Background: a drone's arm swings about a vertical pivot and must not flap when its rotor pulls. Design the pivot.

Heights count from the underside of the arm's knuckle.
- Knuckle: 8 mm high, 11.9 mm across at the top, bored 3.48 mm from 6.2 up and 5.6 mm below that, where the spring sits. Its top may be recessed.
- A spring inside pushes the knuckle up with 26 N.
- Rotor thrust of 1.23 N acts upward 99.2 mm from the axis.
- Hull ledge below: a socket from −0.15 to −1.45, 3.44 mm round with flats 2.84 mm apart. Under it an M1.6 nut is held between −2.45 and −3.75.
- The upper shell has a 3.48 mm socket from 8.5 to 11.1, which then narrows to 2.4 mm at its closed end, 11.75.
- The arm turns through up to 132° by hand and must not loosen anything.
- 320,000 a year.

The thrust tips the arm with 1.23 × 99.2 = 122 N mm. Spring and thrust together press it up with 27.2 N, so it stays flat if it bears on a radius of at least 122 / 27.2 = 4.5 mm. The pin gets a flange of 9.6 mm, sunk into the knuckle's top.

Turned from bar, about 85 % would become chips, and the flats would be a second operation. Metal injection moulding gives flange, flats and bore in one shape. A small flat on the flange's rim takes the gate.

The shank is 3.4 mm with a 1.75 mm bore for an M1.6 screw down to the nut. With the top at 10.1 a standard 14 mm screw just passes through the nut. The part above the flange steadies itself in the shell's socket.

Flats 2.8 mm apart on the foot keep the swinging arm from turning the pin and its screw. There the section modulus is about 3 mm³, so 122 N mm gives some 40 MPa, little for 42CrMo4, the steel it is moulded in.

The part in CadQuery (millimetres):

```python
"""Hinge pin. The knuckle's underside is at z = 0. The flats on its foot keep the arm from turning it and its screw."""

import cadquery as cq

KNUCKLE_H = 8
PIN_D = 3.4
PIN_TOP = 10.1
PIN_SEAT = 1.3
PIN_FLATS = 2.8
PIN_BORE = 1.75
FLANGE_D, FLANGE_T = 9.6, 0.8
LEDGE_GAP = 0.15  # between knuckle and ledge

r, foot, under = PIN_D / 2, -LEDGE_GAP - PIN_SEAT, KNUCKLE_H - FLANGE_T

pin = (
    cq.Workplane("XZ")
    .polyline([
        (PIN_BORE / 2, foot), (r - 0.3, foot), (r, foot + 0.3),
        (r, under - 0.2), (r + 0.2, under), (FLANGE_D / 2, under),
        (FLANGE_D / 2, KNUCKLE_H - 0.2), (FLANGE_D / 2 - 0.2, KNUCKLE_H),
        (r, KNUCKLE_H), (r, PIN_TOP - 0.15), (r - 0.15, PIN_TOP), (PIN_BORE / 2, PIN_TOP),
    ])
    .close()
    .revolve(360, (0, 0, 0), (0, 1, 0))
)

flats = (
    cq.Workplane("XY", origin=(0, 0, foot - 1))
    .rarray(1, PIN_FLATS + 2, 1, 2)
    .rect(4, 2)
    .extrude(PIN_SEAT + 1)
)
pin = pin.cut(flats)

# flat for the gate
gate = cq.Workplane("XY", origin=(FLANGE_D / 2 - 0.15, 0, under - 1)).box(
    FLANGE_D / 2, 4, PIN_TOP - under + 1, centered=(False, True, False)
)
pin = pin.cut(gate)

result = pin
```
